- When a magnet gripper loses its air, this piece keeps the raised piston up. The moving parts weigh 116 g, and the arm may accelerate upward at 15 m/s².
- Datum: a shelf in the cylinder's top end, z up. The shelf lies in a step 34 mm across and 1 mm deep, over a 32 mm bore.
- Headroom: 34.3 mm across, up to z = 3.1. Above that a gallery, 30.5 mm across, goes on up to z = 4; the air comes in there.
- The raised piston carries a ring magnet, 27 mm outside and 20 mm inside, top face at z = -5. It lies in an annular dish between 19.8 and 27.2 mm. The piston's rim outside the dish reaches z = -0.5; its 19.8 mm hub rises through to z = 4.
- The magnet must never be struck.
- All air for the upper chamber passes here, fed by a 2 mm orifice.
- Greased, dry air; 3,000 a year.

The piston needs 0.116 × (9.8 + 15) = 2.9 N to stay up. The ring magnet is already there, so plain soft steel is enough to catch it.

A flat disc on the shelf would leave a 5 mm gap. A boss, 26 mm across and 2.5 mm high, dips into the dish and halves it. I estimate 4.6 N across the remaining 2.5 mm, to be tested, and nothing touches.

The 21 mm bore clears the hub by 0.6 mm all round. That is 38 mm² for the air, twelve times the orifice, so the disc doesn't slow the piston. The boss clears the dish's outer wall by 0.6 mm as well.

The disc is 3 mm thick and 33.92 mm across, a sliding fit in its step, with 0.1 mm of headroom. It needs no fastening of its own. Boss, rim and bore are turned in one chucking, so they are concentric; zinc plating keeps off rust.

The model, in build123d:

```python
"""Latch disc. Origin in the face that lies in the tube's step"""

from build123d import *

PILOT_PLAY = 0.08  # off the rim's diameter; it leaves room for the coats
EDGE = 0.3
LATCH_D, LATCH_BORE, LATCH_T = 34, 21, 3
LATCH_BOSS_D, LATCH_BOSS_H = 26, 2.5  # dips into the piston's dish


def rims(part, *places):
    """The round edges about the piece's axis at these (diameter, height)."""
    circles = part.edges().filter_by(GeomType.CIRCLE)
    return [e for d, z in places for e in circles if abs(2 * e.radius - d) < 1e-4 and (e.arc_center - Vector(0, 0, z)).length < 1e-4]


def steps(*sizes):
    """The half section of turned steps, each (diameter, from, to), to be revolved about z."""
    with BuildSketch(Plane.XZ) as section:
        for d, z0, z1 in sizes:
            with Locations((0, z0)):
                Rectangle(d / 2, z1 - z0, align=(Align.MIN, Align.MIN))
    return section.sketch


d = LATCH_D - PILOT_PLAY
with BuildPart() as disc:
    revolve(steps((d, 0, LATCH_T), (LATCH_BOSS_D, -LATCH_BOSS_H, 0)), Axis.Z)
    Hole(LATCH_BORE / 2)
    chamfer(rims(disc, (d, 0), (d, LATCH_T), (LATCH_BOSS_D, -LATCH_BOSS_H), (LATCH_BORE, -LATCH_BOSS_H)), EDGE)

result = disc.part
```
